After a coil side goes into its stator slot, something has to close the slot's mouth, keep the wires off the tooth tips and stop them from reaching the rotor.

The slot is straight and 58 mm long. From the motor's axis, the tooth tips' outer faces, toward the slot, lie at radius 27.2, with a 2.2 mm opening between them. The slot is 5.3 mm wide there and widens outward by 0.35 per mm. Its flanks are already lined with 0.2 mm insulation, which starts at 27.5 and stands 2.5 mm out of the stack at each end. The coil needs 57 mm² out to radius 37.

The piece is drawn in together with the coil, then soaked in resin. It sees up to 150 °C and 600 V. With 18 slots to a motor, that is 360,000 a year.

A flat strip would cover the mouth but leave a path round its edges to the iron. I fold the strip into a U instead: its web lies under the tooth tips and its legs run outward inside the liner to radius 31.2, overlapping it by more than 3 mm.

The material is class F aramid sheet, 0.3 mm thick, as the web must bridge the 2.2 mm opening without support. It is cut on a steel-rule die and folded warm, with 0.7 mm outer corners. The legs lean with the slot's flanks, and the tooth tips hold the wedge in without glue until the resin sets.

It is 63 mm long, like the liner with its cuffs, so the wires stay covered where they leave the stack. The legs stop 4 mm down, and the rest of the slot's width stays free for copper.

The part in FreeCAD (millimetres):

```python
"""Slot wedge."""

import math
import FreeCAD as App
import Part
from FreeCAD import Vector

SHEET_T = 0.5
SHEETS = 116
STACK_L = SHEETS * SHEET_T
SLOTS = 18
TOOTH_W = 4.2
SLOT_IN = 27.2
FILM_T, WEDGE_T, WEDGE_H, WEDGE_R, CUFF = 0.2, 0.3, 4, 0.7, 2.5  # the wedge is a U whose legs lap the liner by 3.5
WEDGE_L = STACK_L + 2 * CUFF


def slot_half(x, inset=0.0):
    """Half the width of a slot between parallel teeth, at x from the axis, less a lining."""
    lean = math.pi / SLOTS
    return x * math.tan(lean) - (TOOTH_W / 2 + inset) / math.cos(lean)


def slot_block(inner, inset, inner_r):
    """A slot less the lining on its flanks, out to the ends of the wedge's legs."""
    outer = SLOT_IN + WEDGE_H
    a, b = slot_half(inner, inset), slot_half(outer, inset)
    outline = Part.makePolygon([
        Vector(inner, -a, 0),
        Vector(outer, -b, 0),
        Vector(outer, b, 0),
        Vector(inner, a, 0),
        Vector(inner, -a, 0),
    ])
    block = Part.Face(outline).extrude(Vector(0, 0, WEDGE_L))
    corners = [
        e for e in block.Edges
        if abs(e.CenterOfMass.x - inner) < 1e-4 and abs(e.CenterOfMass.z - WEDGE_L / 2) < 1e-4
    ]
    return block.makeFillet(inner_r, corners)


def coil_side():
    """What liner and wedge leave of a slot."""
    return slot_block(SLOT_IN + WEDGE_T, FILM_T + WEDGE_T, WEDGE_R - WEDGE_T)


wedge = slot_block(SLOT_IN, FILM_T, WEDGE_R).cut(coil_side())

result = wedge
Part.show(result)
```
